Design the wheel that presses the lower run of a rubber track to the ground between its end wheels. It turns on two sealed 20 × 47 × 14 mm ball bearings set side by side, on a fixed axle 85 mm above the floor. The track's running face is 30 mm above the floor. Two rows of guide horns stand 20 mm up from that face, 28 mm apart at the face and 35 mm at their tips. Above, the wheel may rise through a slot 44 mm wide and 120 mm long in the carrying beam. One wheel may briefly carry the whole 275 kg machine, 2,700 N, in mud and grit at about 260 rpm. The yearly need is 2,400, and there is money for patterns but not for moulds.

Axle height less track thickness fixes the diameter: 2 × (85 − 30) = 110 mm. The rim is 24 mm wide, which leaves 2 mm to the horns on each side at the running face, and its edges are rounded 4 mm.

The hub has to be wider than the two bearings, so I make it 38 mm. That is more than the 35 mm between the horn tips, which reach in to a radius of 35 mm. A 64 mm hub stays 3 mm inside them.

Cast iron in sand suits 2,400 a year with one simple pattern. A 10 mm web joins hub and rim, with draft on the faces left as cast. Rim and bore are turned. The bearings go in from one side against a 5 mm lip, and a circlip groove holds them. Zinc plating protects the rest.

CAD program (CadQuery, mm):

```python
"""Roller. The origin is the wheel's middle, 85 mm above the floor, and z runs along the axle; the bearings go in from +z."""

import cadquery as cq

LEAD_IN = 0.8
ROLLER_D = 110
RIM_W = 24
HUB_D = 64
HUB_W = 38
WEB_T = 10
RIM_T = 12
RIM_ROUND = 4
WEB_ROUND = 3
WHEEL_BEARING = (20, 47, 14)
WHEEL_GROOVE = (49.5, 1.85)
WHEEL_FIT = -0.02


def wheel_blank(d):
    r, rim, hub = d / 2, RIM_W / 2, HUB_W / 2
    half = [(0, hub), (HUB_D / 2, hub), (HUB_D / 2 + 1, WEB_T / 2), (r - RIM_T - 1, WEB_T / 2), (r - RIM_T, rim), (r, rim)]
    web_corners = cq.selectors.BoxSelector((-r, -r, -WEB_T / 2 - 1), (r, r, WEB_T / 2 + 1), boundingbox=True)
    return (
        cq.Workplane("XZ")
        .polyline(half + [(x, -z) for x, z in half[::-1]])
        .close()
        .revolve(360, (0, 0, 0), (0, 1, 0))
        .edges("%CIRCLE")
        .edges(web_corners)
        .fillet(WEB_ROUND)
    )


def wheel(d):
    seat, width = WHEEL_BEARING[1] + WHEEL_FIT, WHEEL_BEARING[2]
    bore = (
        cq.Workplane("XZ")
        .polyline([
            (0, -HUB_W / 2),
            (seat / 2 - 3, -HUB_W / 2),
            (seat / 2 - 3, -width),
            (seat / 2, -width),
            (seat / 2, width),
            (WHEEL_GROOVE[0] / 2, width),
            (WHEEL_GROOVE[0] / 2, width + WHEEL_GROOVE[1]),
            (seat / 2, width + WHEEL_GROOVE[1]),
            (seat / 2, HUB_W / 2 - LEAD_IN),
            (seat / 2 + LEAD_IN, HUB_W / 2),
            (0, HUB_W / 2),
        ])
        .close()
        .revolve(360, (0, 0, 0), (0, 1, 0))
    )
    return (
        wheel_blank(d)
        .edges("%CIRCLE")
        .edges(cq.selectors.RadiusNthSelector(-1))
        .fillet(RIM_ROUND)
        .cut(bore)
    )


result = wheel(ROLLER_D)
```
